This panel closes the back of a welding positioner's hollow pedestal and carries its electrical cabinet. Positions are seen from behind, from the pedestal's centre line and the floor.

- Fits between two outer side plates whose inner faces are 920 mm apart. It covers the rear edges of the inner plates, and runs from the foot pads' top at 20 to the lid at 1,140.
- Cabinet of about 35 kg, centre of mass 100 mm behind the panel: M6 screws at x ±205, heights 550 and 1,010.
- Five cable glands in the cabinet's back, heads toward the pedestal and lock nuts inside the cabinet, at height 485, x 40 to 180 in steps of 35, each needing 30 mm of room.
- M6 earth screw at x -160, height 485.
- Insulated welding-return stud at x -270, height 250, on a 28 mm spigot.
- Ties the two walls together.
- Indoors, dusty; 120 a year.

The panel has to tie two walls and carry a light cabinet, so a flat plate is enough: S235, 6 mm, laser-cut to 920 x 1,120 and welded in.

The thickness also serves the threads. Six millimetres gives an M6 screw one diameter of thread, with no weld nuts. The cabinet's overhang pulls each upper screw with only 35 x 9.81 x 100/460/2 = 37 N. The five threads are tapped after welding.

One slot of 172 x 32 clears all five glands. It is simpler than five holes and forgives a cabinet that hangs slightly off. The stud's hole is 28.5, a loose fit on the 28 spigot, so the insulation isn't forced in.

The model, in build123d:

```python
"""Rear panel."""

from collections import namedtuple
from build123d import *

HALF_WIDTH = 470
WALL_TOP = 1140
PLATE_T = 10
CORE_Y = HALF_WIDTH - PLATE_T
PANEL_T = 6
PAD_T = 20
REAR_STUD = (270, 250)
Stud = namedtuple("Stud", "d length out plate insulator_d insulator_l spigot nut_flats nut_h")
PANEL_STUD = Stud(d=20, length=160, out=78, plate=PANEL_T, insulator_d=44, insulator_l=30, spigot=28, nut_flats=30, nut_h=18)  # carries the whole welding current: 630 A by DIN 46200
CABINET_Z = 750
CABINET_SCREWS = [(s * 205, y) for s in (-1, 1) for y in (-200, 260)]
CABINET_ENTRIES = [(40 + 35 * k, -265) for k in range(5)]
ENTRY_W = 32
FRAME_EARTH = (-160, -265)
LOW, CUT = (Align.CENTER, Align.CENTER, Align.MIN), Mode.SUBTRACT


def rod(d, z0, z1, at=((0, 0),), on=Plane.XY, mode=Mode.ADD):
    with Locations(*[on.location * Pos(x, y, z0) for x, y in at]):
        Cylinder(d / 2, z1 - z0, align=LOW, mode=mode)


def bore(d, z0, z1, at=((0, 0),), on=Plane.XY):
    rod(d, z0, z1, at, on, CUT)


def block(x0, x1, y0, y1, z0, z1, radius=0, on=Plane.XY, mode=Mode.ADD):
    with BuildSketch(on.offset(z0)) as outline:
        with Locations(((x0 + x1) / 2, (y0 + y1) / 2)):
            RectangleRounded(x1 - x0, y1 - y0, radius) if radius else Rectangle(x1 - x0, y1 - y0)
    extrude(outline.sketch, amount=z1 - z0, mode=mode)


def slot(length, width, z0, z1, on=Plane.XY, mode=Mode.ADD):
    with BuildSketch(on.offset(z0)) as outline:
        SlotOverall(length, width)
    extrude(outline.sketch, amount=z1 - z0, mode=mode)


REAR_PANEL_THREADS = [(x, CABINET_Z + y) for x, y in CABINET_SCREWS]
EARTH_THREAD = (FRAME_EARTH[0], CABINET_Z + FRAME_EARTH[1])

with BuildPart() as panel:
    block(-CORE_Y, CORE_Y, PAD_T, WALL_TOP, 0, PANEL_T)
    bore(6, 0, PANEL_T, REAR_PANEL_THREADS)
    (first, y), (last, _) = CABINET_ENTRIES[0], CABINET_ENTRIES[-1]
    slot(last - first + ENTRY_W, ENTRY_W, 0, PANEL_T, on=Plane(origin=((first + last) / 2, CABINET_Z + y, 0)), mode=CUT)  # for the cabinet's glands
    bore(6, 0, PANEL_T, [EARTH_THREAD])
    bore(PANEL_STUD.spigot + 0.5, 0, PANEL_T, [(-REAR_STUD[0], REAR_STUD[1])])

result = panel.part
```
